Rear end plate for a sliding gantry arm: it takes the ball screw's thrust and carries the motor's bracket.

Measure from the arm body's end face; z from the arm's back, y from its centre line.
- Body: 170 mm wide, M6 threads at y/z ±72/24 and ±38/8, 6 mm pins 10 mm proud at ±75/10.
- Screw, axis z = 38: two bearings 32 x 9 mm; their cap enters 2 mm and has four M4 on a 44 mm circle.
- Motor bracket, outside: M6 at y = ±41, z = 24 and 52.
- Cover: inner face z = 97, skirts inside y = ±59 down to z = 82, M4 at y = ±25, 12 mm out.
- Sheet hood, inside faces y = ±85: one M4 each side, 12 mm out, z = 45.
- Buffer, inside: M6 stud at z = 71; it stops an arm that coasts in with 22 J.

Peak thrust is 1.07 kN. We need 30 a year.

Bearings set the depth: a 4 mm shoulder, 18 mm for the pair and 2 mm for the cap's spigot give a 24 mm plate. It is milled from 6061 in two set-ups on a five-axis mill, as it has holes in both faces, the top and both sides.

The shoulder lies between the 32 mm bore and a 26 mm relief. There 1.07 kN on 273 mm² is 4 MPa. In the other direction the cap holds the pair through its four M4.

The body's screws are sunk 10.5 mm. That keeps their heads under the outer face, where the motor bracket has to lie flat. The bracket's four M6 threads are 15 mm deep. The buffer's thread is 13 mm deep and sits above the bearing bore, on the centre line, so a stop does not skew the arm.

Above z = 60 the sides taper to 76 mm wide, inside the cover's skirts. The hood's threads go into the full-width edges below that.

The model, in build123d:

```python
"""Reach head."""

import math
from collections import namedtuple
from functools import cache
from types import SimpleNamespace as Sizes
from build123d import *

PITCH = {3: 0.5, 4: 0.7, 5: 0.8, 6: 1, 8: 1.25, 10: 1.5, 12: 1.75, 16: 2}
TAP_DRILL = {3: 2.5, 4: 3.3, 5: 4.2, 6: 5, 8: 6.8, 10: 8.5, 12: 10.2, 16: 14}
CLEARANCE = {3: 3.4, 4: 4.5, 5: 5.5, 6: 6.6, 8: 9, 10: 11, 12: 13.5, 16: 17.5}
COUNTERBORE = {3: 6, 4: 8, 5: 10, 6: 11, 8: 15, 10: 18, 12: 20, 16: 26}
COUNTERSINK = {16: 33.6}  # ISO 10642
LEAD_IN = 0.5
DOWEL = 6
DOWEL_LENGTH = 20
DOWEL_PLAY = 0.03  # each pair of dowels is pressed into one piece and slides into the other, which is reamed this much over
CUT_EDGE_BREAK = 0.3
SWITCH_EYE = 8
LIMIT = 3
HOME = 70
FLAG_LENGTH = 56
GUIDE_20 = Sizes(width=20, rail=17.5, screw=5, sunk=8.5, bolt=20, length=930, height=30, gap=4.6, block=(77.5, 44), holes=(36, 32), thread=5, deep=7,
                 port=None, bore=6)
GUIDE_15 = Sizes(width=15, rail=15, screw=4, sunk=5.3, bolt=20, length=1000, height=28, gap=4.3, block=(61.4, 34), holes=(26, 26), thread=4, deep=6,
                 port=26, bore=4.5)
BODY_LENGTH = 1005
BODY_WIDTH = 170
MODULE_HEIGHT = 100
RAIL_SEAT = 34
SCREW_Z = 38
BODY_HALF = BODY_WIDTH / 2
BODY_SCREWS, BODY_DOWEL = ((72, 24), (38, 8)), (75, 10)
PLATE_SIDE = 60
PLATE_TOP_HALF = 38
STOP_Z = 71
LID_T = 3
LID_SCREW_Y = 25
CAP_SPIGOT = 2
SHOULDER_T = 4
FLOATER_X = 2
LIFT = Sizes(name="Lift", guide=GUIDE_20, screw=25, lead=10, nut=40, flange=62, flats=48, circle=51, nut_length=85, flange_t=12,
             journal=20, bearing=47, wide=14, ring=28.6, relief=40, groove=19, clip=1.2, locknut=(32, 11), end=17, end_length=24, cap=72,
             cap_circle=60, cap_screw=5, start=70, feed=1, lip=9,
             saddle=140, notch=0, block_x=43, bolt_x=43, at=454, stroke=(-265, 435), side=1, splitter_x=260)
REACH = Sizes(name="Reach", guide=GUIDE_15, screw=20, lead=20, nut=36, flange=58, flats=44, circle=47, nut_length=55, flange_t=10,
              journal=15, bearing=32, wide=9, ring=20.4, relief=26, groove=14.3, clip=1, locknut=(25, 8), end=12, end_length=22, cap=56,
              cap_circle=44, cap_screw=4, start=0, feed=-1, lip=6,
              saddle=208, notch=13, block_x=69, bolt_x=96, at=587, stroke=(-435, 265), side=-1, splitter_x=690)
for module in (LIFT, REACH):
    module.head = SHOULDER_T + 2 * module.wide + CAP_SPIGOT
    module.seat = RAIL_SEAT + module.guide.height
    module.locknut_x = BODY_LENGTH + module.head - CAP_SPIGOT
    module.end_x = module.locknut_x + module.locknut[1] + 4
    module.floater_x = module.start - FLOATER_X - module.wide
    module.foot_x = module.floater_x - 3
    module.rail_x = (module.start + BODY_LENGTH) / 2
    low, high = (module.at + stroke for stroke in module.stroke)
    beyond = FLAG_LENGTH / 2 + LIMIT - SWITCH_EYE
    module.switches_x = (low - beyond, high + beyond - HOME, high + beyond)  # limit, home, limit
LIFT.keys_x, REACH.keys_x = (LIFT.end_x + LIFT.end_length / 2, LIFT.foot_x - LIFT.end_length / 2), ()  # the lift screw's keys; the arm's screw has none
MOUNT_SCREW = (41, 14)
HOOD_PLATE_SCREW_Z = 45
DOWN = (0, 0, -1)
RIGHT = (1, 0, 0)
LEFT = (-1, 0, 0)
BACK = (0, 1, 0)
FRONT = (0, -1, 0)
CUT = Mode.SUBTRACT
ON_FLOOR = (Align.CENTER, Align.CENTER, Align.MIN)
Holes = namedtuple("Holes", "kind size d way depth points sunk core")  # core: how deep the drill goes, if beyond depth


def both(half, about=0):
    return about - half, about + half


def grid(xs, ys, zs):
    """Every point with one of these coordinates; a single number stands for itself."""
    xs, ys, zs = ([v] if isinstance(v, (int, float)) else list(v) for v in (xs, ys, zs))
    return [(x, y, z) for x in xs for y in ys for z in zs]


def square(circle, about=0):
    """The coordinates of four holes at 45 degrees on a bolt circle."""
    return both(circle / 2 * math.sqrt(0.5), about)


def mirrored(half):
    """A whole outline from its right half."""
    return [*half, *((-x, y) for x, y in reversed(half))]


def tapped(size, way, depth, points, through=False, core=None):
    return Holes("tap", size, size, way, depth, points, 0, 0 if through else core or depth + 3 * PITCH[size])


def passage(size, way, depth, points, sunk=0):
    return Holes("drill", size, CLEARANCE[size], way, depth, points, sunk, 0)


def reamed(d, way, depth, points, through=False, beyond=1.5):
    return Holes("ream", 0, d, way, depth, points, 0, 0 if through else depth + beyond)


def slip(dowel, *place, **more):
    """Takes the free end of a dowel."""
    return reamed(dowel + DOWEL_PLAY, *place, **more)


def bored(d, way, depth, points):
    return Holes("bore", 0, d, way, depth, points, 0, 0)


def core_drill(holes):
    return TAP_DRILL[holes.size] if holes.kind == "tap" else round(holes.d - 0.2, 1) if holes.kind == "ream" else holes.d


def cut_edges(sheet, t):
    """Where the faces of a sheet meet its rim and its holes."""
    normals = {}
    for face in sheet.faces():
        for edge in face.edges():
            normals.setdefault(edge, []).append(face.normal_at(edge @ 0.5))
    return [edge for edge, ways in normals.items() if ways[0].dot(ways[-1]) < 0.5 and abs(edge.length - t) > 0.01]


def pierced(builder, dressed=0, **holes):
    """Cuts the holes. The piece keeps them by name, and keeps its shape without them.
    dressed: the thickness of a sheet or plate whose cut edges are broken by hand."""
    blank = builder.part
    for h in holes.values():
        r, core = h.d / 2, core_drill(h) / 2
        mouth = [(r + LEAD_IN, 0), (r, LEAD_IN)] if h.kind in ("ream", "bore") else [(r, 0)]
        if h.sunk:
            mouth = [(COUNTERBORE[h.size] / 2, 0), (COUNTERBORE[h.size] / 2, h.sunk), (r, h.sunk)]
        elif h.kind == "sink":
            mouth = [(COUNTERSINK[h.size] / 2, 0), (r, COUNTERSINK[h.size] / 2 - r)]
        bottom = [(core, h.depth), (core, h.core), (0, h.core + 0.6 * core)] if h.core else [(0, h.depth)]
        profile = Face(Wire.make_polygon([(x, 0, z) for x, z in dict.fromkeys([(0, 0), *mouth, (r, h.depth), *bottom])]))
        with Locations(*[Plane(point, z_dir=h.way) for point in h.points]):
            add(Solid.revolve(profile, 360, Axis.Z), mode=CUT)
    if dressed:
        chamfer(cut_edges(builder.part, dressed), CUT_EDGE_BREAK)
    piece = builder.part
    piece.holes, piece.blank = holes, lambda: blank
    return piece


def rod(d, start, way, length, mode=Mode.ADD):
    with Locations(Plane(start, z_dir=way)):
        Cylinder(d / 2, length, align=ON_FLOOR, mode=mode)


def outline(plane, corners):
    """A sketch through corners (x, y), or (x, y, radius) where they are round."""
    area = sum(a[0] * b[1] - b[0] * a[1] for a, b in zip(corners, [*corners[1:], corners[0]]))
    with BuildSketch(plane) as sketch:
        Polygon(*[c[:2] for c in corners[::1 if area > 0 else -1]], align=None)
        for x, y, *radius in corners:
            if radius:
                fillet(sketch.vertices().sort_by_distance((x, y, 0))[0], radius[0])
    return sketch.sketch


def across(x):
    """A plane for sections in y and z."""
    return Plane.YZ.offset(x)


PLATE_OUTLINE = mirrored([(BODY_HALF, 0), (BODY_HALF, PLATE_SIDE), (PLATE_TOP_HALF, MODULE_HEIGHT - LID_T)])


def end_screws(x):
    return [(x, side * y, z) for y, z in BODY_SCREWS for side in (-1, 1)]


def end_dowels(x):
    return grid(x, both(BODY_DOWEL[0]), BODY_DOWEL[1])


def side_threads(size, depth, xs, z):
    return dict(back_side=tapped(size, FRONT, depth, grid(xs, BODY_HALF, z)),
                front_side=tapped(size, BACK, depth, grid(xs, -BODY_HALF, z)))


def end_plate(builder, t, out, **more):
    """The holes that both ends share. The plate meets the body at x = 0, and out is +1 or -1."""
    return pierced(builder, screws=passage(6, (-out, 0, 0), t, end_screws(out * t), sunk=t - 13.5),
                   dowels=slip(DOWEL, (out, 0, 0), DOWEL_LENGTH / 2 + 1, end_dowels(0)),
                   buffer=tapped(6, (out, 0, 0), 13, [(0, 0, STOP_Z)]),
                   cover=tapped(4, DOWN, 10, grid(out * t / 2, both(LID_SCREW_Y), MODULE_HEIGHT - LID_T)), **more)


def head_plate(builder, m, **more):
    """The paired bearings are held between its shoulder and the cap."""
    rod(m.relief, (0, 0, SCREW_Z), RIGHT, m.head, CUT)
    return end_plate(builder, m.head, 1, bearing=bored(m.bearing, LEFT, m.head - SHOULDER_T, [(m.head, 0, SCREW_Z)]),
                     cap=tapped(m.cap_screw, LEFT, 13, grid(m.head, square(m.cap_circle), square(m.cap_circle, SCREW_Z))), **more)


def mount_screws(x):
    return grid(x, both(MOUNT_SCREW[0]), both(MOUNT_SCREW[1], SCREW_Z))


@cache
def make_reach_head():
    with BuildPart() as plate:
        extrude(outline(across(0), PLATE_OUTLINE), REACH.head)
        return head_plate(plate, REACH, mount=tapped(6, LEFT, 15, mount_screws(REACH.head)),
                          **side_threads(4, 10, REACH.head / 2, HOOD_PLATE_SCREW_Z))


result = make_reach_head()
```
